Compressed air enters our ionizer bar through this part. It takes a standard R 1/8 fitting outside, plugs into a plastic manifold inside, and limits the flow: at 5 bar the bar may use 80 l/min, and about 50 is right.

Heights are from the end cap's outer face, outward positive. The cap's hole is 15.6 mm across down to -3.2, and from there inward 14.5 mm with two flats 12.4 apart. The manifold's face is at -9, with an 8 mm bore, 8 mm deep, for a 5.5 x 1.5 O-ring.

A 1.5 mm steel plate holds the part against the air's push. It lies between -1.5 and 0, and its edge is an arc of 6 mm radius round the port's axis. The cap can't bear tightening torque, so fittings are changed with the part in the hand and a 12 mm spanner. Air or nitrogen must stay clean. 10,000 a year.

The thread must survive repeated fittings, which plastic wouldn't, and nearly every surface is round. So it is turned from 6061 aluminium, light and quick to cut, and anodised against wear.

The body is 14 mm across with two milled flats 12 mm apart, from -3 inward. They fit the spanner and stop the port turning in the cap. A groove 1.7 mm wide and 11.8 mm at its root takes the steel plate. About 1 mm of metal remains there over the Rp 1/8 thread, which is 7.5 mm long.

The spigot is 7.85 mm across and ends at -16.5, 0.5 mm short of the bore's floor. Its O-ring groove has a 5.6 mm root, so the ring is squeezed (1.5 - 1.2) / 1.5 = 20%.

A 1.1 mm hole between the two drillings meters the air. Its 0.95 mm² at 6 bar absolute passes 68 l/min at the very most, and about 50 with a drilled hole's losses.

CAD program (FreeCAD, mm):

```python
"""Air port. Built along z, with the cap's end face at z = 0."""

from math import radians, tan
import FreeCAD as App
import Part
from FreeCAD import Vector

PLAY = 0.1
PORT_D = 14
PORT_OUT = 3
PORT_IN = 8.5
PORT_FLATS, FLATS_FROM, SPIGOT_D, SPIGOT_L, AIR_D = 12, 3.5, 8, 8, 3.5
ORIFICE_D, AIR_DEPTH = 1.1, 5  # passes 50 l/min at 0.5 MPa
SPIGOT_FIT = SPIGOT_D - 0.15
PORT_SEAL = (-PORT_IN - 5, 5.6, 1.5)
PIPE_D = 9.73
PIPE_L = 7.5
PIPE_DRILL = 8.6
PIPE_DEPTH = 9
KEEPER_T = 1.5
KEEPER_JOG = 1.5
KEEPER_GROOVE = 11.8
KEEPER_SLOT = (-KEEPER_JOG - PLAY, -KEEPER_JOG + KEEPER_T + PLAY)


def groove(seal, r):
    """The corners of an O-ring groove in a turned outline of radius r, going up."""
    z, root, cord = seal
    return [(r, z - 0.7 * cord), (root / 2, z - 0.7 * cord), (root / 2, z + 0.7 * cord), (r, z + 0.7 * cord)]


def turned(outline):
    """Revolves an outline of (radius, height) about z."""
    points = [Vector(x, 0, z) for x, z in outline]
    section = Part.Face(Part.makePolygon(points + points[:1]))
    return section.revolve(Vector(0, 0, 0), Vector(0, 0, 1), 360)


r, tip, core = PORT_D / 2, -PORT_IN - SPIGOT_L, PIPE_DRILL / 2
slot, cone = KEEPER_SLOT, lambda d: (d - ORIFICE_D) / 2 * tan(radians(31))
port = turned([(AIR_D / 2, tip), (SPIGOT_FIT / 2 - 0.5, tip), (SPIGOT_FIT / 2, tip + 0.5), *groove(PORT_SEAL, SPIGOT_FIT / 2),
               (SPIGOT_FIT / 2, -PORT_IN), (r, -PORT_IN), (r, slot[0]), (KEEPER_GROOVE / 2, slot[0]), (KEEPER_GROOVE / 2, slot[1]), (r, slot[1]),
               (r, PORT_OUT - 0.5), (r - 0.5, PORT_OUT), (PIPE_D / 2, PORT_OUT), (PIPE_D / 2, PORT_OUT - PIPE_L), (core, PORT_OUT - PIPE_L),
               (core, PORT_OUT - PIPE_DEPTH), (ORIFICE_D / 2, PORT_OUT - PIPE_DEPTH - cone(PIPE_DRILL)), (ORIFICE_D / 2, tip + AIR_DEPTH + cone(AIR_D)),
               (AIR_D / 2, tip + AIR_DEPTH)])
# Flats for a 12 mm spanner, which also keep it from turning in the cap
for x in (PORT_FLATS / 2, -PORT_D):
    corner = Vector(x, -r, -FLATS_FROM + 0.5 - PORT_IN)
    port = port.cut(Part.makeBox(PORT_D - PORT_FLATS / 2, PORT_D, PORT_IN, corner))

result = port
Part.show(result)
```
